This guard closes the open side of a rubber track on a panel-washing robot, so that nobody's fingers get between belt and wheels, while water and grit must still get out. Measured from the idler's axis, the drive pulley's axis lies 350 mm behind at the same height, the belt's teeth run round both at a radius of 44 mm, and four wheel axles end in M5 threads 97, 154, 211 and 268 mm behind and 19.3 mm below. A hexagon key must reach the idler's end screw anywhere from 3 mm ahead to 25 mm behind that axis, the belt must slip off past the guard with its guide rib, which stands 4 mm higher than the teeth, and 400 are needed a year. The wheels' faces turn 2.5 mm behind the guard.

The belt has to come off past it, so the guard lies inside the loop: a flat plate with round ends of 40.5 mm radius, which leaves under 4 mm to the teeth along both runs. Ends of 34 mm would leave 10 mm, and let a finger in to where belt and wheels meet. The front end's centre lies 15 mm behind the idler's axis. With the idler let off, the rib then has over 7 mm of its length to spare as it crosses from the wheels to the guard; with the centre only 5 mm behind, it would be nearly 12 mm short. The 19 mm gap this leaves at the very front narrows to under 4 mm round the idler, and the belt's teeth would drag a finger into it, so the cover over the key's slot closes it too. It carries no load beyond a knock, and 2 mm 5052 sheet would be enough between four M5 screws, but not at the front end, which with its cover reaches 140 mm beyond the nearest one: a push of about 10 N there would bend it against the turning idler. The sheet is 4 mm thick, which makes it eight times as stiff, so that it takes about 80 N. Through it and a 2 mm washer, M5 × 12 screws reach 6 mm into the axles.

The guard is laser cut in one go, but for the cover's two M3 holes, which are drilled and tapped. Twenty-one upright slots, 7 × 30 mm at a pitch of 12, let water and grit out. A fingertip can enter and brush a smooth wheel, but belt and wheels meet at least 40 mm away. The first is centred 52 mm behind the idler's axis, beyond the key's slot. That slot is 11.5 mm wide and follows the idler's 28 mm of travel. Left open, it would let a finger in to the idler, whose 16 mm lightening holes pass close behind, so a 2 mm cover of the same alloy closes it whenever the robot runs. Two M3 × 6 screws hold it, and end flush with the guard's back, clear of the idler. The cover's front end is a half circle of 40.5 mm radius round the idler's foremost place, 3 mm ahead, which leaves under 4 mm to the teeth there as well; drawn round the axis itself, it would leave nearly 7 mm once the idler is moved forward to tension the belt. From that place the cover runs 45 mm back, 81 mm high, to corners of 5 mm radius, and its two 3.4 mm holes lie 14 mm behind it, 28 mm above and below. The cover comes off before the key goes in or the belt comes off.

The cut edges are broken, since hands meet them when a belt is changed. Black anodising protects both plates without closing the slots.

The model, in CadQuery, is of the guard alone, with the tapped holes for its cover. The cover is a piece of its own, still to be drawn to the sizes above, and the robot mustn't run without it:

```python
"""Track guard. Covers the track's open side; water and grit leave through the grille. Drawn flat: x runs back, y up, and the idler's axis stands at x = 90, y = 55."""

import cadquery as cq

CLEAR = {3: 3.4, 4: 4.5, 5: 5.5, 6: 6.6, 8: 9}  # ISO 273, medium
GUARD_T = 4  # the front end overhangs its nearest screw, and mustn't bend against the idler
AXLE_Z = 55
IDLER_Y, DRIVE_Y = 90, 440
PULLEY_D = 93.65
TOOTH_H = 2.5
BELT_R = PULLEY_D / 2 + 0.02
ROAD_D = 50
ROAD_Y = (187, 244, 301, 358)
ROAD_Z = AXLE_Z - BELT_R + TOOTH_H + ROAD_D / 2
ROAD_SCREW = 5
TAKE_UP, LET_OFF = 3, 25  # the idler's slot: forward to tension the belt, back to slip its rib over the pulleys
IDLER_SLOT_Y = IDLER_Y + (LET_OFF - TAKE_UP) / 2
GUARD_R = 40.5  # leaves under 4 to the belt's teeth, too little for a finger
GUARD_FRONT = IDLER_Y + 15  # centre of the front end, far enough back for the belt's rib to pass
COVER_SCREWS = [(IDLER_SLOT_Y, AXLE_Z + k * 28) for k in (1, -1)]  # M3, over and under the key's slot; the cover is a piece of its own
GRILLE = (30, 7)
GRILLE_AT = (142, 66)
GRILLE_PITCH = 12
GRILLE_SLOTS = 21

guard = (
    cq.Workplane("XY")
    .pushPoints([((GUARD_FRONT + DRIVE_Y) / 2, AXLE_Z)])
    .slot2D(DRIVE_Y - GUARD_FRONT + 2 * GUARD_R, 2 * GUARD_R)
    .pushPoints([(y, ROAD_Z) for y in ROAD_Y])
    .circle(CLEAR[ROAD_SCREW] / 2)
    .pushPoints([(IDLER_SLOT_Y, AXLE_Z)])  # a key reaches the idler's screw
    .slot2D(TAKE_UP + LET_OFF + 11.5, 11.5)
    .pushPoints([(GRILLE_AT[0] + i * GRILLE_PITCH, GRILLE_AT[1]) for i in range(GRILLE_SLOTS)])
    .slot2D(*GRILLE, angle=90)
    .pushPoints(COVER_SCREWS)  # tapped
    .circle(3 / 2)
    .extrude(GUARD_T)
)

result = guard
```
